A locknut on a drive screw sets the preload of two bearings by pressing their inner rings together, and something must carry its force to them. Behind the bearings' rear face the 8 mm shaft has a relief from 1 to 2.5 mm and then an M8 x 1 thread up to 7.5 mm; the nut is 4 mm high and 13 mm across flats, the inner ring's face is 11.2 mm outside with a seal round it, and a fixed plate 3 mm thick with a 16.5 mm hole surrounds the place. The nut is tightened to 2.5 N m and all of it turns at 3,000 r/min, in 1,000 cylinders a year.

Preload is only as even as the faces that pass it on, so this is a plain turned ring in free-cutting steel with both faces finished, then blackened.

Its length is 3 mm. That bridges the thread's relief, so the nut sits from 3 to 7 mm, wholly on thread. It also brings the nut level with the fixed plate's rear face, where a socket can reach it.

The outside is 11 mm, just inside the inner ring's 11.2 mm, so it cannot rub on the seal. The bore is 8.1 mm and slips over the shaft.

At 2.5 N m the nut presses with about 2.5 / (0.2 x 0.008) = 1.6 kN. Inside the 0.2 mm chamfers the faces have 32 mm², so the pressure is about 50 MPa, low for this steel.

The part in build123d (millimetres):

```python
"""Bearing spacer."""

from build123d import *

EDGE = 0.3
BEARING_ID = 8
SPACER_D, SPACER_L = 11, 3


def contour(corners, inside=False):
    """The corners with their chamfers cut, as (diameter, z) points."""
    way = 1 if inside else -1
    path = [Vector(d / 2, z) for d, z, *_ in corners]
    path = [path[0] + Vector(way, 0), *path, path[-1] + Vector(way, 0)]
    points = []
    for before, here, after, corner in zip(path, path[1:], path[2:], corners):
        points += [here + (near - here).normalized() * corner[2] for near in (before, after)] if len(corner) > 2 else [here]
    return [(round(2 * p.X, 4), round(p.Y, 4)) for p in points]


def sleeve(outer, bore, length, outer_edge=EDGE, bore_edge=EDGE):
    return contour([(outer, 0, outer_edge), (outer, length, outer_edge)]), contour([(bore, 0, bore_edge), (bore, length, bore_edge)], True)


BEARING_SPACER = sleeve(SPACER_D, BEARING_ID + 0.1, SPACER_L, 0.2, 0.2)


def half_section(outside, inside):
    with BuildSketch(Plane.XZ) as section:
        Polygon(*[(d / 2, z) for d, z in outside + inside[::-1]], align=None)
    return section.sketch


with BuildPart() as spacer:
    revolve(half_section(*BEARING_SPACER), Axis.Z)

result = spacer.part
```
